Design the worm that a mixer's motor turns at 1,400 rpm with 7.5 N m. It drives a bronze wheel at 6 : 1 in a greased case. The wheel has 24 teeth of normal module 2, 20° pressure angle in the worm's axial section and 13° lead angle, right-hand, and is 55.3 mm in outside diameter. The axes cross at 90°, 42.41 mm apart. The motor shaft is 19 mm in diameter with a 6 mm key 36 mm long. It has a 25 mm shoulder at one end of the seat, and at the other an M12 nut on a washer of 24 mm. The seat is 43 mm long. We build 1,500 mixers a year with one worm in each.

A ratio of 6 with 24 teeth means four starts. At 13° of lead they give a pitch diameter of 4 × 2 / sin 13° = 35.6 mm and a lead of 25.8 mm.

The flanks slide at about 2.7 m/s, so I use 16MnCr5, case-hardened and polished, against the softer bronze. The starts are cut with a form tool that runs out at both ends, and the bore is ground after hardening.

The wheel's rim dips into the thread over a length of about 32 mm. A worm 44 mm long covers that with 6 mm to spare at each end. It also stands 1 mm past the shaft's seat, so the nut clamps the worm and not the shaft. The thread's root is 30.6 mm in diameter, which leaves 2.6 mm of steel over the corners of the keyway.

The model, in CadQuery:

```python
"""Worm."""

from math import cos, pi, radians, sin, tan
import cadquery as cq

MODULE = 2
STARTS = 4
LEAD_ANGLE = 13
WORM_L = 44
WORM_PLAY = 0.3
WORM_R = STARTS * MODULE / sin(radians(LEAD_ANGLE)) / 2
LEAD = STARTS * pi * MODULE / cos(radians(LEAD_ANGLE))
WORM_BORE = 19
KEYWAY = (6, 12.3)  # DIN 6885: width and floor from the axis
EDGE = 0.5


def worm_groove():
    """Half widths of the worm's groove, in its axial section: (r, half width) at the root and above the tip."""
    half = lambda r: LEAD / STARTS / 4 + WORM_PLAY / 2 + (r - WORM_R) * tan(radians(20))
    return [(r, half(r)) for r in (WORM_R - 1.25 * MODULE, WORM_R + 1.2 * MODULE)]


(root, narrow), (tip, wide) = worm_groove()
section = cq.Wire.makePolygon(
    [cq.Vector(root, 0, -narrow), cq.Vector(tip, 0, -wide), cq.Vector(tip, 0, wide), cq.Vector(root, 0, narrow)],
    close=True,
)
turn = cq.Solid.sweep(section, [], cq.Wire.makeHelix(LEAD, LEAD, WORM_R), True, True)

outer, inner = WORM_R + MODULE, WORM_BORE / 2

# Double cone that chamfers the outer corners; its seam lies where the grooves run out
cones = (
    cq.Workplane("XZ")
    .polyline([
        (0, EDGE - outer),
        (outer - EDGE + WORM_L / 2, WORM_L / 2),
        (0, WORM_L + outer - EDGE),
    ])
    .close()
    .revolve(360, (0, 0), (0, 1))
    .rotate((0, 0, 0), (0, 0, 1), 45)
)
worm = (
    cq.Workplane("XZ")
    .polyline([
        (outer, 0),
        (outer, WORM_L),
        (inner + EDGE, WORM_L),
        (inner, WORM_L - EDGE),
        (inner, EDGE),
        (inner + EDGE, 0),
    ])
    .close()
    .revolve(360, (0, 0), (0, 1))
    .intersect(cones, clean=False)
)
for k in range(-STARTS - 1, 2 * STARTS):
    z = WORM_L / 2 + (k - STARTS + 1) * LEAD / STARTS
    worm = worm.cut(cq.Workplane(obj=turn.moved(cq.Location((0, 0, z)))), clean=False)

width, floor = KEYWAY
worm = worm.cut(
    cq.Workplane("XY").box(floor, width, 3 * WORM_L, centered=(False, True, True)),
    clean=False,
)

result = worm
```
